When the drone is folded, two arm tubes lie along each side of it, one above the other. This piece holds both to the side rail during transport.

Measure from the middle of its seat on the rail: x outward, y up the rail's side, z level, fore and aft. Two M5 screws pass through the rail at y = 0, z = ±7.5. The rail face is 44 mm high and slopes 16° to z.

The tubes are Ø50 and run along z. The upper one rests at x = 103.2, y = 61.3 and swings in from outside, from 12.5° below x. The lower one rests at x = 105.6, y = −74.3 and comes from 4.5° above x. A 3 mm rubber liner, 26 mm wide, is glued in round each tube and does the gripping.

A jolt can push a tube inward with 270 N. Sun, rain and fertiliser. Volume: 40,000 a year.

Two tubes and one pair of screws suggest a single fork with two jaws, which also fixes the distance between the tubes. I mould it in PA6-GF30, since at 40,000 a year one tool replaces a bracket built from several pieces.

The fork is an I-section: a 2.4 mm web in the middle, with a rim about 2.6 mm thick and 26 mm wide. It is stiff against the inward push and has no thick lumps to sink. Both sides draw from the web outward.

Each jaw is bored 56.4 mm for the liner's 56 mm and has an outside of 62 mm. It ends 11 mm past the tube's centre, where its mouth is still 51.9 mm wide. The 50 mm tube therefore passes the hard plastic freely, and only the rubber lips snap over it. Each mouth faces the way its own tube arrives.

The foot is 34 mm high and about 2.8 mm thick under the screws.

CAD program (FreeCAD, mm):

```python
"""Arm holder. A ribbed fork with a jaw for each folded arm; x is outward, y up."""

import math
import FreeCAD as App
import Part
from FreeCAD import Vector

REAR, FRONT, LEFT, RIGHT = -1, 1, -1, 1
SIDES = (LEFT, RIGHT)
BEAM_WEB = 2
BEAM_FACE = {REAR: -195, FRONT: 368}  # y of the face toward the hopper
BEAM_Z = {REAR: 408, FRONT: 572}
BEAM_HALF = {REAR: 209, FRONT: 190}
TRACK, SPLAY = 500, 6.5
RAIL_W = 26
LEG_OUT = 13.5
ARM_RISE = {REAR: 11, FRONT: -6}
PIN_SIDE = 40
SOCKET_L = 60
HOLDER_Y, HOLDER_W, HOLDER_BOLT, HOLDER_FOOT, HOLDER_SOLE = 78, 26, 7.5, 2.9, 17
JAW_R = 31
LINER_R = 28
UP = Vector(0, 0, 1)


def heading(v):
    return math.degrees(math.atan2(v.y, v.x))


def outline(points, z, r=0):
    """A polygon at height z with corners of radius r."""
    points = [Vector(a, b, z) for a, b in points]
    if not r:
        return Part.makePolygon([*points, points[0]])
    corners = []
    for k, at in enumerate(points):
        a = (points[k - 1] - at).normalize()
        b = (points[(k + 1) % len(points)] - at).normalize()
        half = a.getAngle(b) / 2
        middle = (a + b).normalize()
        corners.append((at + a * (r / math.tan(half)), at + middle * (r / math.sin(half) - r), at + b * (r / math.tan(half))))
    edges = []
    for here, after in zip(corners, [*corners[1:], corners[0]]):
        edges.append(Part.Arc(*here).toShape())
        edges.append(Part.LineSegment(here[-1], after[0]).toShape())
    return Part.Wire(edges)


def inset(points, by):
    """A polygon moved in by a wall."""
    out = []
    for k, p in enumerate(points):
        at, before, after = Vector(*p), Vector(*points[k - 1]), Vector(*points[(k + 1) % len(points)])
        m, n = (Vector(-v.y, v.x, 0).normalize() for v in (at - before, after - at))
        det = m.x * n.y - m.y * n.x
        out.append((at.x + by * (n.y - m.y) / det, at.y + by * (m.x - n.x) / det))
    return out


def side_frame(side):
    """The rail's plane: x forward, y up the leaning frame, z to the right."""
    forward = Vector(0, 1, 0)
    up = App.Rotation(Vector(0, 1, 0), -side * SPLAY).multVec(UP)
    return App.Placement(Vector(side * (TRACK / 2 - LEG_OUT), 0, 0), App.Rotation(forward, up, forward.cross(up), "ZXY"))


def point(frame, *at):
    return frame.multVec(Vector(*at))


def socket_frame(end, side):
    """At the hinge pin: x outward, y along the pin, z away from the hopper."""
    out = App.Rotation(Vector(0, 1, 0), -side * ARM_RISE[end]).multVec(Vector(side, 0, 0))
    away = Vector(0, end, 0)
    at = Vector(side * BEAM_HALF[end], BEAM_FACE[end] + end * BEAM_WEB, BEAM_Z[end]) + out * SOCKET_L
    return App.Placement(at, App.Rotation(out, away.cross(out), away, "ZXY"))


RAIL_END = {end: Vector(BEAM_FACE[end], BEAM_Z[end] / math.cos(math.radians(SPLAY)), 0) for end in (REAR, FRONT)}
RAIL_SLOPE = heading(RAIL_END[FRONT] - RAIL_END[REAR])
RAIL = (RAIL_END[FRONT] + RAIL_END[REAR]) * 0.5
HOLDER_AT = Vector(HOLDER_Y, RAIL.y + (HOLDER_Y - RAIL.x) * math.tan(math.radians(RAIL_SLOPE)), 0)


def holder_reach(end):
    """From the holder's foot to the folded tube: outward and upward."""
    tube = point(side_frame(RIGHT).inverse() * socket_frame(end, RIGHT), PIN_SIDE, 0, 0)
    return round(tube.z - RAIL_W / 2, 1), round(tube.y - HOLDER_AT.y, 1)


def jaw_frame(end):
    """In the holder: x is the way that the folding tube comes from."""
    return App.Placement(Vector(*holder_reach(end), 0), App.Rotation(UP, ARM_RISE[end] - SPLAY))


(x, high), (_, low) = holder_reach(FRONT), holder_reach(REAR)
fork = [(0, -HOLDER_SOLE), (40, -HOLDER_SOLE), (x - 28, low - 8), (x - 12, low + 27), (66, -4), (x - 12, high - 27), (x - 28, high + 8), (40, HOLDER_SOLE), (0, HOLDER_SOLE)]
jaws = [jaw_frame(end).toMatrix() for end in (REAR, FRONT)]
z = HOLDER_W / 2

# Upper half, with the foot left 1 mm long
lower, upper = ([(-1 if a < 1 else a, b) for a, b in points] for points in (fork, inset(fork, 0.3)))
half = Part.makeLoft([outline(lower, 0), outline(upper, z)], True)
half = half.cut(Part.makeLoft([outline(inset(fork, 2.6), z, 1.5), outline(inset(fork, HOLDER_FOOT), 1.2, 1.2)], True))

# Jaws, their liner seats and their mouths, all with draft
jaw = Part.makeCone(JAW_R, JAW_R - z * math.tan(math.radians(1)), z)
seat_r = LINER_R + 0.2
seat = Part.makeCone(seat_r - z * math.tan(math.radians(0.7)), seat_r, z)
mouth = Part.Face(Part.makePolygon([
    Vector(11 + z * math.tan(math.radians(1)), -40, 0),
    Vector(51, -40, 0),
    Vector(51, -40, z),
    Vector(11, -40, z),
    Vector(11 + z * math.tan(math.radians(1)), -40, 0),
])).extrude(Vector(0, 80, 0))
for tool in jaws:
    half = half.fuse(jaw.transformed(tool))
for tool in jaws:
    half = half.cut(seat.transformed(tool))
    half = half.cut(mouth.transformed(tool))

holder = half.fuse(half.mirror(Vector(0, 0, 0), UP))

# Flat sole of the foot and its bolt holes
holder = holder.cut(Part.makeBox(10, 60, 40, Vector(-10, -30, -20)))
for s in SIDES:
    holder = holder.cut(Part.makeCylinder(5.5 / 2, HOLDER_FOOT + 2, Vector(-1, 0, s * HOLDER_BOLT), Vector(1, 0, 0)))

result = holder.removeSplitter()
Part.show(result)
```
